- Holds the motor whose lead screw sets a spectrophotometer's wavelength; 0.01 mm along the screw is 0.22 nm.
- Datum: x = 0 at this part's face towards the slider, the motor on the negative side; y = 0 at the screw's axis; z = 0 on the bench.
- Motor: NEMA 17, 42.3 mm square, axis at z = 28 mm, front face at x = -6 mm. Its pilot is 22 mm across and 2 mm high; four M3 threads, 4.5 mm deep, form a 31 mm square.
- Bench: M3 threads at x = -17, y = ±26 mm.
- The slider ends its travel against the face at x = 0. If the control fails, the motor pulls it there with about 200 N. In use the screw carries 3 N.
- Slider's end: y = -12 to 42 mm, z = 16 to 39 mm; within y ±12 mm it reaches down to z = 10 mm.
- Room: y ±35 mm, 30 mm back, 60 mm high.
- The motor is screwed on before this part goes onto the bench.
- For 1,000 instruments a year, one in each.

A length of 6063 angle already has the shape: an upright for the motor and a foot for the bench. It is sawn 62 mm long. The pilot's bore and the motor's screw holes are then cut in one set-up, which puts the screw on its axis.

The upright is 50 mm high and 6 mm thick. Screws 10 mm long pass through it and reach 4 mm into the motor's 4.5 mm threads. Their heads, 5.6 mm across, stand 2.4 mm out from the face at x = 0, and the slider's end passes between them with 0.7 mm to spare. In use 3 N bends the upright by 3 x 22³ / (3 x 69,000 x 1,116) = 0.00014 mm. The foot bends too, between its screws and the upright, and moves the screw's axis by about 3 x 28² x 17 / (69,000 x 1,116) = 0.0005 mm. Together that is far less than the 0.01 mm that is worth 0.22 nm.

At the end stop the slider pushes the upright one way, while the motor pulls itself against it from the other side. The 200 N closes within the upright and hardly loads the foot.

The foot reaches 25 mm back under the motor, with 0.85 mm between them. Its two screws stand outside the motor's sides, where a driver reaches them from above. The 22.1 mm bore centres the pilot.

The part in build123d (millimetres):

```python
"""Drive bracket."""

from build123d import *

UP = (Align.CENTER, Align.CENTER, Align.MIN)
CUT = Mode.SUBTRACT


def corners(length, width, x=0, y=0):
    return [(x + i * length / 2, y + j * width / 2) for i in (-1, 1) for j in (-1, 1)]


CLEAR = {2: 2.4, 3: 3.4, 4: 4.5}
RIM_Z = 50
CHASSIS_T = 3
DECK = RIM_Z + CHASSIS_T
BENCH_T = 8
BENCH_Z = DECK + BENCH_T
SCREW_Z = 89
DRIVE_T, DRIVE_H, DRIVE_FOOT, DRIVE_SIDES, DRIVE_HOLES = 6, 50, 25, (-31, 31), [(-17, -26), (-17, 26)]
MOTOR_PITCH, MOTOR_PILOT = 31, 22  # NEMA 17


def block(x0, x1, y0, y1, z0, z1, mode=Mode.ADD):
    with Locations(((x0 + x1) / 2, (y0 + y1) / 2, z0)):
        Box(x1 - x0, y1 - y0, z1 - z0, align=UP, mode=mode)


def rod(d, z0, z1, at=((0, 0),), mode=Mode.ADD):
    with Locations(*at), Locations((0, 0, z0)):
        Cylinder(d / 2, z1 - z0, align=UP, mode=mode)


def bore(d, z0, z1, at=((0, 0),)):
    rod(d, z0, z1, at, CUT)


def along_x(y, z):
    return Pos(0, y, z) * Rot(0, 90, 0)


z = SCREW_Z - BENCH_Z
with BuildPart() as bracket:
    block(-DRIVE_T, 0, *DRIVE_SIDES, 0, DRIVE_H)
    block(-DRIVE_FOOT, 0, *DRIVE_SIDES, 0, DRIVE_T)
    bore(MOTOR_PILOT + 0.1, -DRIVE_T, 0, [along_x(0, z)])
    bore(CLEAR[3], -DRIVE_T, 0, [along_x(*p) for p in corners(MOTOR_PITCH, MOTOR_PITCH, 0, z)])
    bore(CLEAR[3], 0, DRIVE_T, DRIVE_HOLES)

result = bracket.part
```
